Track rollers and idlers on our mover turn on fixed axles, and something has to pass their side thrust to the steel plates beside them.

At each end of a wheel, the bearing's face is nominally 3 mm from the plate. The axle there is 24.99 mm across and runs right up to the plate, in which there is only a 16 mm hole. The bearing's inner ring stands still and measures 33.6 mm over its shoulder. Everything outside that, seal included, turns. The wheel needs about 0.2 mm of end play in all.

When the machine turns on the spot with its full load on one side, one roller pushes sideways with about 6.7 kN. Grit and water get in. One pattern should serve all wheels, at 2,160 pieces a year.

This is a plain ring, so the only real choices are its outside diameter and its thickness. It may press on the standing inner ring but must not touch the seal. With 32 mm outside it stays inside the 33.6 mm shoulder.

The bore is 25.2 mm, which slips over the axle by hand. The face that remains is 305 mm², so 6.7 kN gives 22 MPa, little for C45.

Each gap is 3 mm. At 2.9 mm thick, two spacers leave 0.2 mm of end play for the wheel.

For some two thousand a year, the quickest way is to bore bright tube and part off rings. The tube's drawn skin stays as the outside, so only bore and faces are cut. Zinc plating keeps rust off.

The part in CadQuery (millimetres):

```python
"""Wheel spacer."""

import cadquery as cq

SPACER = (25.2, 32, 2.9)

result = cq.Workplane("XY").circle(SPACER[1] / 2).circle(SPACER[0] / 2).extrude(SPACER[2])
```
